This is the bottom of a robot's control cabinet, 360 mm wide and 435 deep. Measure from the cabinet's middle and its rear face; right is positive.

- 2 mm sheet walls stand on it at the sides and rear. The side walls are TIG-welded to it, and the rear wall to them. The door closes above its front edge.
- The door's lower pivot is a 6 mm pin at 172 right, 427 forward, which must sit tight.
- It rests on a steel deck that ends 200 mm forward of the rear face. Four M8 screws go into the deck at ±144, at 65 and 142 forward.
- Cables leave downward through grommets: one for a 16 mm hole at 125 right, 110 forward, and one for a 20 mm hole at 70 right, 120 forward. Both grommets suit 3 mm sheet.
- Load: a cabinet of about 60 kg.
- Indoors, 200 a year.

More than half of this plate hangs out beyond the deck, yet the cabinet's middle is only 17.5 mm past the deck's edge. The screws therefore pull little, and the side walls welded to the plate stiffen it. Flat DC01 sheet is enough, laser-cut with no bends.

I make it 3 mm thick. The grommets ask for it, and it gives the pivot pin a longer seat than the walls' 2 mm would. The pivot hole is reamed to 5.97 mm, so the 6 mm pin presses in and stays. The other holes need no such fit: four of 9 mm for the M8 screws and the two cable holes.

The outline is the cabinet's full 360 by 435 mm, so the plate also closes the space under the door. Its corners are rounded to 4 mm, the outer radius of a 2 mm wall bent tightly.

CAD program (FreeCAD, mm):

```python
"""Cabinet floor. The origin is level with its underside, in the cabinet's middle and 280 mm behind its rear face; x points right, and forward is -y."""

import FreeCAD as App
import Part
from FreeCAD import Vector

CLEARANCE = {3: 3.4, 4: 4.5, 5: 5.5, 6: 6.6, 8: 9, 10: 11, 12: 13.5}
PRESS = 0.03
SENSOR_LEAD = (125, -390)
CONVEYOR_LEAD = (70, -400)
CABLE_WAY_D = 20
CABINET_X = 360
CABINET_Y = (-715, -280)
SHEET = 2
END_SHEET = 3
PIVOT_BUSH = (12, 30)
PIVOT = (CABINET_X / 2 - SHEET - PIVOT_BUSH[0] / 2, CABINET_Y[0] + SHEET + PIVOT_BUSH[0] / 2)
CABINET_BOLTS = ((144, -422), (144, -345))


def both_sides(points):
    return [(side * x, y) for x, y in points for side in (-1, 1)]


def plain(points, d, depth):
    return [Part.makeCylinder(d / 2, depth, Vector(x, y, 0)) for x, y in points]


PIVOT_HOLE = plain([PIVOT], 6 - PRESS, END_SHEET)
FLOOR_HOLES = plain(both_sides(CABINET_BOLTS), CLEARANCE[8], END_SHEET)


def make_cabinet_end(*patterns):
    end = Part.makeBox(CABINET_X, CABINET_Y[1] - CABINET_Y[0], END_SHEET, Vector(-CABINET_X / 2, CABINET_Y[0], 0))
    corners = [e for e in end.Edges if abs(e.BoundBox.ZLength - END_SHEET) < 0.01]
    end = end.makeFillet(2 * SHEET, corners)
    return end.cut([hole for holes in (PIVOT_HOLE, *patterns) for hole in holes])


result = make_cabinet_end(FLOOR_HOLES, plain([SENSOR_LEAD], 16, END_SHEET), plain([CONVEYOR_LEAD], CABLE_WAY_D, END_SHEET))
Part.show(result)
```
